Design the mount between a rotor motor and the ring tube of a drone. Datum: the motor's axis where it meets the tube's top face; x points outward, y along the ring.

The tube is 25.4 mm square with 1.6 mm walls, and curves at 812.8 mm. It has vertical M4 through holes at x = 6.6, y = ±47.2 and at x = -9.3, y = ±46.3. The motor's flat base, 68 mm across, must sit 38 mm above the tube so that the blades clear a strut. It has four M4 threads, 6 mm deep, on a 30 mm circle at 45° to the axes. Metal sleeves with a 6 mm shank and a 9 mm flange will go round the motor's screws, flange down, to limit the squeeze on the mount.

The rotor lifts up to 100 N with 3 N m of torque, outdoors. Quantity: 192 a year.

A round motor on a narrow curved tube needs a shape that changes all the way up. At 192 a year I print it in PA12 and need no tool.

The foot is 118 × 35 × 6 mm, so its bolts and 12 mm washers lie beyond the body. The washers reach over the tube's side walls, which take the clamp load. At full lift each end of the foot carries 50 N about 17 mm from the body: 0.85 N m, or 4 MPa.

The body narrows to 34 × 36 mm and widens to 44 × 44 mm under the motor. The motor's screws come from below through four 9.5 mm wells, up to a 5 mm deck. Short screws then suffice, and the sleeves' flanges have a flat seat. The deck's holes are 6.3 mm for the 6 mm shanks. The wells leave about 1.6 mm of wall outside them at the waist, and 1.2 mm toward the bore. The middle is bored 18 mm, and 12 mm through the deck.

The part in CadQuery (millimetres):

```python
"""Pedestal."""

import math
import cadquery as cq

RING_D = 1651
TUBE = 25.4  # 1 inch square tube
RING_R = (RING_D - TUBE) / 2
HOLE = {3: 3.4, 4: 4.3, 5: 5.3}  # clearance holes
SLEEVE_D = {4: 6, 5: 8}  # sleeves for M4 and M5
SLEEVE_PLAY = 0.3
PEDESTAL_H = 38
PEDESTAL_FOOT = (35, 118, 6)
PEDESTAL_ROWS = ((6, 34, 60, 6), (14, 34, 43, 6), (22, 34, 36, 6), (30, 37, 38, 10), (38, 44, 44, 18))  # height, radial and tangential width, corner
PEDESTAL_BOLTS = (3.3, 8)  # degrees along the ring, and offset: each washer lies over a side wall, which takes its load
PEDESTAL_GRIP = 5  # under the motor screws' heads
PEDESTAL_BORE = (12, 18)  # under the motor
PEDESTAL_COUNTERBORE = 9.5
ROTOR_MOTOR = dict(d=70, h=38, base=6, stator=62, stack=15, slots=24, poles=28, bearing=(8, 19, 6), screw=4, circle=30, seat=28, pilot=6, top_circle=18, top_screws=2)
SIDES = (1, -1)


def polar(r, angle):
    return r * math.cos(math.radians(angle)), r * math.sin(math.radians(angle))


def corners(pitch, centre=(0, 0)):
    return [(centre[0] + x * pitch[0] / 2, centre[1] + y * pitch[1] / 2) for x in SIDES for y in SIDES]


def pedestal_bolts(motor):
    return [polar(RING_R + offset, motor + step) for step, offset in corners([2 * v for v in PEDESTAL_BOLTS])]


def rounded_row(z, width, length, corner):
    face = cq.Face.makePlane(length, width, (0, 0, z))
    return face.fillet2D(corner, face.Vertices()).outerWire()


seat = (SLEEVE_D[4] + SLEEVE_PLAY) / 2

foot = cq.Workplane("XY").box(*PEDESTAL_FOOT, centered=(True, True, False)).edges("|Z").fillet(6)
body = cq.Workplane(obj=cq.Solid.makeLoft([rounded_row(*row) for row in PEDESTAL_ROWS]))

bore = (
    cq.Workplane("XY")
    .circle(PEDESTAL_BORE[0] / 2)
    .extrude(PEDESTAL_H)
    .union(cq.Workplane("XY").circle(PEDESTAL_BORE[1] / 2).extrude(PEDESTAL_H - PEDESTAL_GRIP))
)
screws = cq.Workplane("XY").polarArray(ROTOR_MOTOR["circle"] / 2, 45, 360, 4)
bolts = (
    cq.Workplane("XY")
    .pushPoints([(x - RING_R, y) for x, y in pedestal_bolts(0)])
    .circle((HOLE[4] + SLEEVE_PLAY) / 2)
    .extrude(PEDESTAL_FOOT[2])
)

result = (
    foot.union(body)
    .cut(bore)
    .cut(screws.circle(seat).extrude(PEDESTAL_H))
    .cut(screws.circle(PEDESTAL_COUNTERBORE / 2).extrude(PEDESTAL_H - PEDESTAL_GRIP, combine=False))
    .cut(bolts)
)
```
